Close the floor of a switchgear cabinet round its cables. x is from the cabinet's middle, y from the doors' face.

The plate drops in between two rails with stiff upright faces at y 75 and 495, 40 mm high from the plate's underside. They have M6 threads at x ±140, 22 mm up. Side members leave 530 mm of width.

Three single-core phase cables carry 500 A each. They need M50 glands, with nuts 60 mm across flats, and rise to cleats 410 mm higher at x 107, y 355, 415 and 475. Their earth cable needs M32. Three motor cables (M32) and three control cables (M20) rise ahead of y 300 to a wireway at x 170 to 265.

Floor anchors at x ±205, y 110 and 460 are drilled and tightened through the fitted plate; allow 40 mm for the tools. Indoors, IP20, 400 a year.

Single-core cables decide this plate. Steel that rings one phase alone is heated by its alternating field. Two 2 mm slits therefore join the three M50 holes, and the steel now rings all three phases together, whose currents cancel.

The cleats hold the cables 60 mm apart, but an M50 nut measures 69 mm over its corners. So the holes stand in a triangle, 90 and 96 mm apart, and the cables close up on the way to the cleats.

The plate is 2 mm galvanised sheet, laser cut and bent, so the many holes need no tools and no paint. Flanges 35 mm high at front and back stiffen it and take the M6 bolts. It is 418.4 mm deep in a 420 mm space, as a stiff plate would not go in between stiff rails otherwise; washers fill the 1.6 mm at the rear.

Gland holes are 0.3 mm over the thread. Four 40 mm holes over the anchors let drill and socket through, and are plugged afterwards.

CAD program (OpenSCAD, mm):

```openscad
// Gland plate.

$fn = 96;
eps = 0.01;

PLINTH_H = 130;
PLATE_T = 2;  // the sheet
CLEAR = 6.6;  // M6 clearance holes, ISO 273
PACKER_T = 1.6;  // a stiff plate that goes in between frame members is so much short, and washers fill the gap
FRAME_X = 295;  // the frame's side faces
FRAME_FRONT = 25;
FRAME_BACK = 545;
POST_W = 30;
POST_D = 50;
INNER_X = FRAME_X - POST_W;
INNER_FRONT = FRAME_FRONT + POST_D;
INNER_BACK = FRAME_BACK - POST_D;
FLOOR_BOLT_XS = [-140, 140];
FLOOR_BOLT_Z = PLINTH_H + 22;
GLAND_XS = [65, 140, 215];  // a motor cable and a control cable for each motor
SUPPLY = [[60, 355], [145, 400], [60, 445]];  // the three phase cables
GLANDS = [
    [50, SUPPLY],
    [32, concat([for (x = GLAND_XS) [x, 225]], [[-30, 355]])],  // with the supply's earth
    [20, [for (x = GLAND_XS) [x, 160]]]
];
GLAND_SLIT = 2;  // joins the supply's holes, so that no steel rings one phase
PLINTH_W = 580;
FOOT_W = 70;
ACCESS_D = 40;
FOOT_X = PLINTH_W / 2 - POST_D;
ANCHORS = [for (side = [-1, 1], y = [INNER_FRONT + FOOT_W / 2, INNER_BACK - FOOT_W / 2])
    [side * (FOOT_X - FOOT_W / 2), y]];
FLANGE_H = 35;

back = INNER_BACK - PACKER_T;

// Holes along an axis, which reach so far to each side of their points.
module holes(d, points, axis = "z", reach = 4) {
    for (p = points)
        translate(p)
            rotate(axis == "y" ? [90, 0, 0] : [0, 0, 0])
                cylinder(d = d, h = 2 * reach, center = true);
}

// A rectangle from corner a to corner b, its two lower corners rounded.
module trough(a, b, r) {
    hull() {
        for (x = [a[0] + r, b[0] - r])
            translate([x, a[1] + r]) circle(r);
        translate([a[0], b[1] - 1]) square([b[0] - a[0], 1]);
    }
}

// A sheet from y0 to y1 over its folds, with flanges up at the front and back.
module pan(w, y0, y1, t, height, r) {
    rotate([90, 0, 90])
        linear_extrude(height = w, center = true)
            difference() {
                trough([y0, 0], [y1, height], r + t);
                trough([y0 + t, t], [y1 - t, height + eps], r);
            }
}

difference() {
    pan(2 * INNER_X - 1, INNER_FRONT, back, PLATE_T, FLANGE_H, PLATE_T);
    holes(CLEAR, [for (x = FLOOR_BOLT_XS, y = [INNER_FRONT, back]) [x, y, FLOOR_BOLT_Z - PLINTH_H]], "y");
    for (gland = GLANDS)
        holes(gland[0] + 0.3, gland[1]);  // gland holes, EN 62444
    holes(ACCESS_D, ANCHORS);
    for (i = [0 : len(SUPPLY) - 2])
        translate([0, 0, -eps])
            linear_extrude(height = PLATE_T + 2 * eps)
                hull()
                    for (p = [SUPPLY[i], SUPPLY[i + 1]])
                        translate(p) circle(d = GLAND_SLIT);
}
```
